Please design a support for the bolts that hold the main wing spar to its frame. The spar is a box 60 mm deep from front to back, with 6 mm walls. Each M12 bolt runs straight through from the front, and its 18 mm head sits at the front face. The frame lies against the back.

Tightened to 25 kN, the bolt would pull the box flat. Your part must take that force past the hollow.

Measure from the spar's front face: the rear wall's inner face is at 54 mm. The rear wall keeps a 12.5 mm hole. The front wall may be opened up to 24 mm round the bolt. The part is glued in from the front and stays there.

Four bolts an aircraft, 24 parts a year.

The bolt's force has to go from its head to the rear wall without bending the front one. A plain tube that passes through the front wall does this. It is 54 mm long, so it ends flush with the front face and bears on the inside of the rear wall.

It is sawn from 20 mm round 6061 bar and drilled 12.5 mm. That leaves 191 mm² of metal, and 25 kN gives 131 MPa. Under the 18 mm head the contact is smaller, 132 mm², and sees 190 MPa, still below the yield of about 276. At 20 mm outside, the head lies wholly on the sleeve, and the hole in the front wall stays under the 24 mm allowed.

A shoulder would only add turning, because the rear wall already sets the depth.

The part in CadQuery (millimetres):

```python
"""Spar sleeve. Its front end on z = 0."""

import cadquery as cq

CENTRE_SPAR = (60, 80, 6)  # box section: width, height, wall
SLEEVES = {"centre": (12, 20), "canard": (8, 14), "tail": (6, 12)}  # the bolt and the sleeve of each spar
CLEARANCE = {3: 3.4, 4: 4.5, 6: 6.6, 8: 8.4, 10: 10.5, 12: 12.5}
name = "centre"

(bolt, d), box = SLEEVES[name], CENTRE_SPAR

result = cq.Workplane("XY").circle(d / 2).circle(CLEARANCE[bolt] / 2).extrude(box[2] - box[0])
```
